The rubber cover of a ball joint could slip off its socket when it is washed, so its mouth has to be clamped. The mouth is a 1 mm nitrile wall lying on a round rim, 39 mm across and 2.5 mm high. Round the rim the socket is cut back, flat at the rim's foot, and the way in is from the open side. The socket's head is 44 mm across, and the clamp shouldn't stand outside it, as other joints pass close by. Food lies underneath and hot-water jets are used daily: no screws, no gaps that hold dirt. A joint needs one, which comes to 3,000 a year.

A hose clip or wire would do the clamping but leaves a tail and a gap. A closed ring that is pushed on has neither. Its bore is 40.5 mm, so 0.75 mm is left for the 1 mm of rubber. That squeeze of a quarter both seals and holds the ring in place.

The outside is 43 mm, half a millimetre inside the head all round, and the wall is 1.25 mm. Even 2 MPa from the rubber would stress it to only 2 × 20.25 / 1.25 = 32 MPa, so 6061 aluminium is ample. It is turned from bar, tumbled and anodised against the wash water.

It is 3 mm high: it rests on the flat at the rim's foot and covers the whole rim with 0.5 mm over. A 0.4 mm chamfer at the leading edge of the bore lets it slide over the rubber without cutting it.

The model, in build123d:

```python
"""Boot ring. The origin is the ball's centre and z points out of the socket's open side, so the flat at the rim's foot lies at z = 2.5."""

import math
from build123d import *

HEAD_FACE = 2.5
RIM_R = 19.5
RIM_TOP = 5


def broken(profile):
    """A turned profile of (r, z) or (r, z, chamfer), with its chamfers drawn out."""
    out = []
    for before, here, after in zip(profile[-1:] + profile[:-1], profile, profile[1:] + profile[:1]):
        if len(here) == 2:
            out.append(here)
        else:
            out += [tuple(h + (q - h) * here[2] / math.dist(p[:2], here[:2]) for h, q in zip(here[:2], p)) for p in (before, after)]
    return out


def half_section(profile, balls=(), coves=()):
    """The face that is revolved about z. Between points that lie on one of the balls, given by their radii, or on one of the coves (r, z, radius), it runs on that arc."""
    points, edges = [Vector(r, 0, z) for r, z in broken(profile)], []
    arcs = [(Vector(r, 0, z), radius) for r, z, radius in (*((0, 0, radius) for radius in balls), *coves)]
    for a, b in zip(points, points[1:] + points[:1]):
        on = [c + (a + b - c * 2).normalized() * radius for c, radius in arcs if abs((a - c).length - radius) + abs((b - c).length - radius) < 1e-6]
        edges.append(Edge.make_three_point_arc(a, on[0], b) if on else Edge.make_line(a, b))
    return Face(Wire(edges))


def groove(r0, r1, z0, z1):
    return half_section([(r0, z0), (r1, z0), (r1, z1), (r0, z1)])


def turned(profile, *grooves, balls=()):
    with BuildPart() as piece:
        revolve(half_section(profile, balls), Axis.Z)
        for sizes in grooves:
            revolve(groove(*sizes), Axis.Z, mode=Mode.SUBTRACT)
    return piece.part


BOOT_WALL = 1
RING_BORE = RIM_R + 0.75 * BOOT_WALL
BOOT_RING = [(RING_BORE, HEAD_FACE, 0.4), (21.5, HEAD_FACE), (21.5, RIM_TOP + 0.5), (RING_BORE, RIM_TOP + 0.5)]

result = turned(BOOT_RING)
```
